- Main deck of an indoor rover. Top face z = 0; x rearward, y right.
- Stands on M4 posts at (−74, ±61.5), (136, ±44); the chassis top is at z = −31.9.
- M3 fixings: arm posts (−54, ±23.5), (−7, ±23.5); wings (−135.5, ±48), (−11, ±48); lidar (−135.5, ±24.5), (−68.5, ±24.5); bay (48, ±57), (124, ±57); power board (44, ±45), (102, ±45).
- M2.5: computer (28, ±29), (114, ±29); hub (55, ±16), (87, ±16).
- M12 socket (18.5, −57); switch cut-out 8.5 × 13.7 at (141.5, 56.5).
- Plugs below, x 16–34, y 35–57, need finger access.
- Display ahead, centred at z = −14; 6 mm keys at y ±8, z = −24.5. Their board's front is x = −138.6.
- Load: 30 N, plus 3.3 N m from the arm.
- Wheels begin at y = ±82; the rear pair, on a rocking axle, lean in to ±80.
- 1,000 yearly.

Dozens of holes in one plane, and a front panel at right angles to it, suit a single laser-cut blank of 1.9 mm 5052-H32.

Flat, the sheet would sag about 1 mm under 30 N between posts 210 mm apart. Side skirts 31.5 mm deep stiffen it and end 0.4 mm above the chassis. Thirteen triangular openings in each skirt leave a truss and let air to what lies below. At 141 mm wide, the deck stays 9.5 mm clear of the wheels, even with the rear axle rocked.

The front folds down at x = −145, with a 34 × 13.5 mm window and two 7.2 mm holes for the keys. These holes break 0.85 mm into the window's lower edge, which would leave four sharp points of sheet, about 40° each, beside the fingertips. So window and holes are cut as one opening, with the points rounded to 0.5 mm. An open hatch, up to 40 × 35 mm, lets fingers reach the upright plugs with the deck in place.

Lidar, bay and front wing fixings have 4.2 mm holes for pressed nuts, since their screws come from above.

The model, in build123d:

```python
"""Deck."""

import math
from build123d import *

SIDES = (-1, 1)
X, Y, Z = Vector(1, 0, 0), Vector(0, 1, 0), Vector(0, 0, 1)
CUT = Mode.SUBTRACT
SHEET = 1.9
CORNER = 2 * SHEET + 0.5  # from a box corner to where its two bends end
M25_HOLE = 2.9
M3_HOLE = 3.4
M4_HOLE = 4.5
CLINCH_HOLE = 4.2
DECK_POSTS = [(x, s * y) for x, y in ((-74, 61.5), (136, 44)) for s in SIDES]
DECK_HALF = 70.5
DECK_H = 31.5
DECK_FRONT = -145
DECK_TAIL = 151
TRUSS_X, TRUSS_PITCH, TRUSS_COUNT, TRUSS_W, TRUSS_Z = -121, 20.1, 13, 23, (-10, -24)
WINDOW, WINDOW_Z, KEY_Y, KEY_Z = (34, 13.5), -15, 8, -24.5
HATCH = [(0, 28), (21, 28), (31, 38), (40, 38), (40, 63), (0, 63)]  # open, between the right wing and the bay, over the controller's upright sockets
SWITCH_AT, SWITCH_CUT = (141.5, 56.5), (8.5, 13.7)  # in a corner of the tail, clear of the computer's plugs
CHARGE_AT = (18.5, -57)  # between the left wing and the bay
LIDAR_X = -102
LIDAR_FEET = [(x, y) for x in (-33.5, 33.5) for y in (-24.5, 24.5)]
COMPUTER_X = 71
COMPUTER_HOLES = [(x, y) for x in (-43, 43) for y in (-29, 29)]
USB_HUB_HOLES = [(x, y) for x in (-16, 16) for y in (-16, 16)]
POWER_X = 73
POWER_HOLES = [(x, y) for x in (-29, 29) for y in (-45, 45)]
ARM_X = -30.5
WING_FEET = [(-135.5, 48), (-11, 48)]
ARM_POSTS = [(x, y) for x in (-23.5, 23.5) for y in (-23.5, 23.5)]
BAY_FEET = [(48, 57), (124, 57)]


def outline(points, radius=0.0, mode=Mode.ADD):
    """A polygon in the current sketch, its corners rounded by radius, or by a point's third number."""
    face = Face(Wire.make_polygon([p[:2] for p in points]))
    for p in points:
        if r := p[2] if len(p) > 2 else radius:
            face = face.fillet_2d(r, [face.vertices().sort_by_distance((*p[:2], 0))[0]])
    add(face if face.normal_at().Z > 0 else -face, mode=mode)


def holes(points, diameter):
    """Round holes in the current sketch."""
    with Locations(*points):
        Circle(diameter / 2, mode=CUT)


def slot(start, end, width, mode=CUT):
    SlotArc(Edge.make_line(start, end), width, mode=mode)


def both_sides(points):
    return [(x, s * y) for x, y in points for s in SIDES]


def moved(points, dx=0.0, dy=0.0):
    return [(x + dx, y + dy) for x, y in points]


def side_plane(y):
    """Sketches on it are in x and z; it is extruded toward -y."""
    return Plane.XZ.offset(-y)


def bend(start, end, leg_a, leg_b, t=SHEET, relief=(0, 0)):
    """Turns the sharp outer corner from start to end into a bend. The legs point away from it along the two walls; relief is the length notched beyond each end."""
    start, end, a, b = Vector(start), Vector(end), Vector(leg_a).normalized(), Vector(leg_b).normalized()
    along, half = (end - start).normalized(), math.radians(a.get_angle(b)) / 2
    setback, inward = 2 * t / math.tan(half), (a + b).normalized()
    centre = inward * (2 * t / math.sin(half))
    to_a, to_b = (centre - a * setback).normalized(), (centre - b * setback).normalized()

    def corner(at, reach):
        rim = [inward * -0.5, a * reach - to_a * 0.3, a * reach + to_a * 2 * t, centre, b * reach + to_b * 2 * t, b * reach - to_b * 0.3]
        return Face(Wire.make_polygon([at + p for p in (rim if reach > setback else rim[:2] + rim[3:4] + rim[5:])]))

    extrude(corner(start, setback), amount=(end - start).length, dir=along, mode=CUT)
    for at, way, length in ((start, -along, relief[0]), (end, along, relief[1])):
        if length:
            extrude(corner(at, setback + 0.6 * t), amount=length, dir=way, mode=CUT)
    inner, outer = ([start + centre - v * r for v in (to_a, inward, to_b)] for r in (t, 2 * t))
    section = Wire([Edge.make_three_point_arc(*outer), Edge.make_line(outer[2], inner[2]), Edge.make_three_point_arc(*inner), Edge.make_line(inner[0], outer[0])])
    extrude(Face(section), amount=(end - start).length, dir=along)


with BuildPart() as deck:
    with BuildSketch():
        outline([(DECK_FRONT, -DECK_HALF), (DECK_TAIL, -DECK_HALF), (DECK_TAIL, DECK_HALF), (DECK_FRONT, DECK_HALF)])
        holes(DECK_POSTS, M4_HOLE)
        holes(moved(ARM_POSTS, ARM_X) + moved(POWER_HOLES, POWER_X) + both_sides(WING_FEET[1:]), M3_HOLE)
        holes(moved(COMPUTER_HOLES, COMPUTER_X), M25_HOLE)
        holes(moved(LIDAR_FEET, LIDAR_X) + moved(USB_HUB_HOLES, COMPUTER_X) + both_sides(WING_FEET[:1] + BAY_FEET), CLINCH_HOLE)
        outline(HATCH, 4, CUT)
        holes([CHARGE_AT], 12.2)
        with Locations(SWITCH_AT):
            Rectangle(*SWITCH_CUT, mode=CUT)  # cut-out of a 15 x 10.5 rocker switch
    extrude(amount=-SHEET)
    for s in SIDES:
        with BuildSketch(side_plane(s * DECK_HALF)):
            outline([(DECK_FRONT + SHEET + 0.3, 0), (DECK_TAIL, 0), (DECK_TAIL, -DECK_H, 3), (DECK_FRONT + SHEET + 0.3, -DECK_H, 3)])
            for k in range(TRUSS_COUNT):
                x, (base, tip) = TRUSS_X + k * TRUSS_PITCH, TRUSS_Z[::1 - 2 * (k % 2)]
                outline([(x - TRUSS_W / 2, base), (x + TRUSS_W / 2, base), (x, tip)], 0.4, CUT)
        extrude(amount=s * SHEET)
        bend((DECK_FRONT + CORNER + 1, s * DECK_HALF, 0), (DECK_TAIL, s * DECK_HALF, 0), -s * Y, -Z, relief=(CORNER + 1, 0))
    wide, front = DECK_HALF - CORNER - 1, DECK_HALF - 1
    with BuildSketch(Plane.YZ.offset(DECK_FRONT)):
        outline([(-wide, 0), (wide, 0), (wide, -5), (front, -5), (front, -DECK_H, 1.5), (-front, -DECK_H, 1.5), (-front, -5), (-wide, -5)])
        for s in SIDES:
            for z in (-9.6, -17.3, -25):
                slot((s * 45, z), (s * 61, z), 4)
    extrude(amount=SHEET)
    with BuildSketch(Plane.YZ.offset(DECK_FRONT)):  # the window and the keys' holes, which break into its lower edge
        with Locations((0, WINDOW_Z)):
            RectangleRounded(*WINDOW, 1)
        with Locations(*[(s * KEY_Y, KEY_Z) for s in SIDES]):
            Circle(7.2 / 2)
        # no sharp points of sheet beside the fingertips
        fillet(vertices().filter_by(lambda v: abs(v.X) < KEY_Y + 4 and abs(v.Y - WINDOW_Z + WINDOW[1] / 2) < 0.01), 0.5)
    extrude(amount=SHEET, mode=CUT)
    bend((DECK_FRONT, -wide, 0), (DECK_FRONT, wide, 0), X, -Z, relief=(0.5, 0.5))

result = deck.part
```
